- Holds a drone's propeller down on its motor.
- The propeller's hub is a carbon block, 48 x 20 mm and 8 mm thick. The cap lies on top and may not overhang it.
- Datum: the motor's axis. Two M3 threads in the motor at 6 mm to either side, along the hub's length, 6 mm deep below the propeller.
- The motor's 4 mm pilot stands 2 mm out of the hub's top, on the axis.
- The propeller pulls upward with 40 N and takes up to 1.05 N m, at up to 4,400 rpm.
- Propellers are removed often, in humid air.
- 20 a year.

Thrust lifts the propeller off the motor, so the cap has to spread two small screw heads over a carbon hub. A flat plate does that: 6061, laser-cut, tumbled to take off the burrs and anodised.

It is a slot shape, 44 x 18 mm, which stays inside the hub by 2 mm at each end and 1 mm at each side. It is symmetrical about the axis, so it adds no imbalance at 4,400 rpm.

The thickness is 3.04 mm. The pilot's 2 mm end therefore stays below the top face, and a 16 mm screw reaches 5 mm into the 6 mm thread without touching its end. The screw holes are 3.4 mm, and the middle hole is 4.3 mm, which clears the pilot; the motor's pilot centres the propeller, and the cap need not. Between the holes 2.1 mm of metal is left.

The part in CadQuery (millimetres):

```python
"""Propeller cap."""

import cadquery as cq

M3_CLEAR = 3.4
PROP_SCREWS, PROP_PILOT = [(6, 0), (-6, 0)], 4  # two M3 at 12
CAP_SIZE = (44, 18, 3.04)

cap = (
    cq.Workplane("XY")
    .slot2D(*CAP_SIZE[:2])
    .pushPoints(PROP_SCREWS)
    .circle(M3_CLEAR / 2)
    .pushPoints([(0, 0)])
    .circle((PROP_PILOT + 0.3) / 2)
    .extrude(CAP_SIZE[2])
)

result = cap
```
